A glass beaker catches drips under a solvent nozzle on our lab station. It should sit sunk in the deck, and your part carries it from below.

The beaker is 50 mm in diameter and 70 mm high, and weighs about 0.15 kg full. Its rim must stand 18 mm above the deck so that it can be lifted out. The deck is a 10 mm plate with a 51 mm hole. Take that hole's axis and the deck's underside as datum. M4 threads lie 33 mm in front of the axis and 33 mm behind it. A wall stands 42 mm behind the axis, and a hose crosses 49 mm below the deck.

Water-based solvent will run down the outside of the glass, and it must not drip through. 120 a year.

The depth follows from the beaker: 70 - 18 - 10 = 42 mm from the deck's underside to its foot. With a 2.5 mm floor the cup hangs 44.5 mm down and clears the hose by 4.5 mm. The floor is closed, so what runs down the glass gathers in the cup. But the gap round the glass holds only about 3 ml up to the deck's underside, and a bare joint there would let any more drip through. So the cup is fitted with an unbroken 1 mm bead of neutral-curing silicone on the flange, close round the bore. What the screws squeeze into the bore is wiped off before it cures, to keep the glass free. The M4 threads go right through the deck, close to its hole, so the screws get silicone on their threads too. Any excess then rises to the top of the deck, where it is seen and can be wiped up.

The bore is 51 mm, like the deck's hole, which leaves 0.5 mm round the glass. The wall is 2.5 mm thick; the load is only 1.5 N, so this is for a sound, tight print. A 4 mm flange of 56 x 76 mm carries the two screw holes. It is long only toward the screws and ends 38 mm behind the axis, short of the wall. At 33 mm from the axis, the 7 mm heads clear the cup's side by 1.5 mm.

PA12 printed in powder needs no tool and stands up to water. It stays undyed.

The model, in FreeCAD:

```python
"""Beaker cup. Hangs under the deck, sealed to it by a bead of silicone round the bore and silicone on the screws' threads."""

import FreeCAD as App
import Part
from FreeCAD import Vector

PLATE = 10  # thickness of the deck
BEAKER_PROUD, CUP_SCREWS = 18, [(0, -33), (0, 33)]
CLEAR = {2: 2.4, 2.5: 2.9, 3: 3.4, 4: 4.5, 5: 5.5, 6: 6.6, 8: 9}

BEAKER = (50, 70)
CUP_DEPTH = BEAKER[1] - BEAKER_PROUD - PLATE

flange = Part.makeBox(56, 76, 4, Vector(-28, -38, -4))
flange = flange.makeFillet(22, [e for e in flange.Edges if e.BoundBox.ZLength > 1])

cup = flange.fuse(Part.makeCylinder(56 / 2, CUP_DEPTH + 2.5, Vector(0, 0, -CUP_DEPTH - 2.5))).removeSplitter()
cup = cup.cut(Part.makeCylinder((BEAKER[0] + 1) / 2, CUP_DEPTH, Vector(0, 0, -CUP_DEPTH)))
for x, y in CUP_SCREWS:
    cup = cup.cut(Part.makeCylinder(CLEAR[4] / 2, 4, Vector(x, y, -4)))

result = cup.removeSplitter()
Part.show(result)
```
